A power supply in a 19-inch rack needs a removable lid, 300 a year, that rests on the flanges of two side walls whose outer faces are 431.8 mm apart and 584 mm long. The flanges have M4 threads 206 mm either side of the centre line, at 54, 217, 380 and 543 mm from the front edge, and the next unit may begin 3.3 mm above them. Underneath, 45 mm left of centre and 250 mm from the front, the lid carries a 20 mm striker on an M4 stud that works a safety switch; the lid must be earthed through its screws and stay on in 3 g knocks.

With 3.3 mm to the next unit, the lid has to be a flat sheet with nothing standing above it. I laser-cut it from 2.5 mm 5052 aluminium, 428 × 584 mm, so it ends 1.9 mm inside each wall's outer face. The corners are rounded to 1 mm.

Eight holes of 4.5 mm are countersunk to 8.6 mm for flush M4 screws. The countersink is (8.6 − 4.5) / 2 = 2.05 mm deep, so 2 mm sheet would be cut right through and lose the hole's straight edge.

There is no hole for the striker. Its aluminium stud is welded to the underside before painting, which keeps the top closed and smooth. The screw seats are masked from the powder coat, so the screws earth the lid.

The sheet weighs about 1.7 kg. A 3 g knock pulls with 1.7 × 3 × 9.81 = 50 N, or some 6 N a screw.

The part in CadQuery (millimetres):

```python
"""Top cover."""

import cadquery as cq

DEPTH = 584
COVER_W = 428
WALL_T = 2.5
LID_SCREW_X, LID_SCREW_Y, LID_SCREW_PITCH = 206, 54, 163
CLEAR = {3: 3.4, 4: 4.5, 5: 5.5, 6: 6.6}
COUNTERSINK = 8.6
LID_SCREWS = [(x, LID_SCREW_Y + i * LID_SCREW_PITCH) for x in (-LID_SCREW_X, LID_SCREW_X) for i in range(4)]

cover = (
    cq.Workplane("XY", origin=(0, 0, -WALL_T))
    .box(COVER_W, DEPTH, WALL_T, centered=(True, False, False))
    .edges("|Z")
    .fillet(1)
    .faces(">Z")
    .workplane(origin=(0, 0, 0))
    .pushPoints(LID_SCREWS)
    .cskHole(CLEAR[4], COUNTERSINK, 90)
)

result = cover
```
